Two of these form the long sides of a sack gripper's welded frame, 1,560 × 460 mm outside and 80 mm deep, whose short sides are tubes 60 mm wide. From the beam's middle, cross members that carry the frame meet its inner side at ±225 mm, the pivots of a swinging jaw hang under it at ±484, the jaw's air cylinders push up on it at ±165, and plates for two lighter cylinders join its inner side at ±420. At a hard stop each jaw pivot pulls down with 1.6 kN; the whole gripper has a tight mass budget, of which a beam may take 4 kg, and 80 beams are needed a year.

Beyond the cross member the beam is a cantilever: 1.6 kN × (484 − 225) mm = 414 N m. A tube of 60 × 80 mm with a 3 mm wall, standing upright, has a section modulus of 18,400 mm³ and so sees about 22 MPa. That is low enough for aluminium even where welding has softened it.

The beam weighs about 3.2 kg in 6061-T6. The same tube in steel would weigh over 9, more than twice its share.

Both ends are sawn at 45°, 1,560 mm on the outer side and 1,440 on the inner. The mitres meet those of the 60 mm end tubes, so the frame closes with no open tube ends and a full weld round each corner. Lugs and cross members are welded on, so they need no holes. But without a vent, air heated by the welding would blow out through the closed frame's last seam. Each beam therefore has a 4 mm hole in the middle of its inner side, at half height, where bending hardly stresses it. Stock tube then needs only two saw cuts and that hole, and one beam fits either side.

CAD program (CadQuery, mm):

```python
"""Long beam, drawn on end: its length runs along z from the middle, its 80 mm height along y, and +x is the frame's outer side."""

import cadquery as cq

w, h, wall, r = 60, 80, 3, 2
FRAME_L = 1560
VENT = 4  # lets out the air that welding heats in the closed frame

length = FRAME_L
half = length / 2

# A sawn length of tube along z
tube = (
    cq.Workplane("XY")
    .box(w, h, length + 4)
    .edges("|Z")
    .fillet(r)
    .cut(cq.Workplane("XY").box(w - 2 * wall, h - 2 * wall, length + 10))
)

vent = cq.Workplane("YZ", origin=(-w / 2, 0, 0)).circle(VENT / 2).extrude(wall + 1)

# Mitred ends, longest on the outer side
mitres = (
    cq.Workplane("XZ")
    .polyline([(-w, 1.5 * w - half), (w, -half - w / 2), (w, half + w / 2), (-w, half - 1.5 * w)])
    .close()
    .extrude(w, both=True)
)

result = tube.cut(vent).intersect(mitres)
```
